- Function: spreads the load of a plastic clip over the soft back of a glove finger. It lies under the cloth, between two finger joints.
- Datum: the middle of the clip's two studs, on the plate's upper face.
- The studs are polypropylene, 3 mm in diameter and 12 mm apart along the finger. Their ends are formed by heat into 5 mm heads on the far side, which must end flush.
- Above lies 2 mm of foam cloth with a cross seam at the datum. The plate is bonded to it and bridges the seam.
- Below, a 2 mm padded lining is bonded on, and then comes the finger.
- Each stud pulls or pushes with up to 15 N, in opposite directions.
- The joints' folds begin 9 mm from the datum on both sides. About 14 mm of cloth must stay free to stretch at a joint whose next plate begins 24 mm from this datum.
- Room across the narrowest finger: 18 mm.
- 240,000 a year, eight in a glove.

The plate should be thin for comfort, yet stiff enough to turn two stud forces into a gentle pressure. I mould it in ABS, which is stiff and bonds well, in a plain two-plate mould.

It is 20 mm long, 10 mm each way from the datum, which leaves the 14 mm of free cloth at the joint. The width is 14 mm. From a stud to the plate's end is 4 mm, so the worst bending is 15 × 4 = 60 N mm. At a stud the round corners leave the plate 13.3 mm wide. Beside the 5 mm head 8.3 mm of width remain, and at 1.5 mm thickness the stress is 60/(8.3 × 1.5²/6) = 19 MPa, which ABS bears.

The stud holes are 3.2 mm with 90° countersinks to 5 mm, so the formed heads end flush under the lining. The corners have 6 mm radii and the lower edge 0.6 mm, since the finger presses on them through the padding. The sides have 1° of draft.

The part in build123d (millimetres):

```python
"""Backing plate."""

from build123d import *

DRAFT = 1
STUD_PITCH = 12
STUD_HOLE = 3.2
STUD_HEAD = 5
MIDDLE_PLATE = (10, 10, STUD_PITCH)
BACKING_W = 14
BACKING_T = 1.5
BACKING_CORNER = 6
BACKING_R = 0.6


def make_backing_plate(rear, front, pitch, thick=BACKING_T):
    """Rounded and countersunk on the side of the lining. Drawn upside down: Z runs from the upper face toward the finger."""
    with BuildPart() as plate:
        with BuildSketch():
            with Locations(((front - rear) / 2, 0)):
                RectangleRounded(rear + front, BACKING_W, BACKING_CORNER)
        extrude(amount=thick, taper=DRAFT)
        fillet(plate.edges().group_by(Axis.Z)[-1], BACKING_R)
        if thick > BACKING_T:
            with BuildSketch(Plane.XY.offset(BACKING_T)):
                with GridLocations(pitch, 0, 2, 1):
                    Circle(STUD_HEAD / 2)
            extrude(amount=thick - BACKING_T, taper=-DRAFT, mode=Mode.SUBTRACT)
        with Locations((0, 0, BACKING_T)), GridLocations(pitch, 0, 2, 1):
            CounterSinkHole(STUD_HOLE / 2, STUD_HEAD / 2, counter_sink_angle=90)
    return plate.part


result = make_backing_plate(*MIDDLE_PLATE)
```
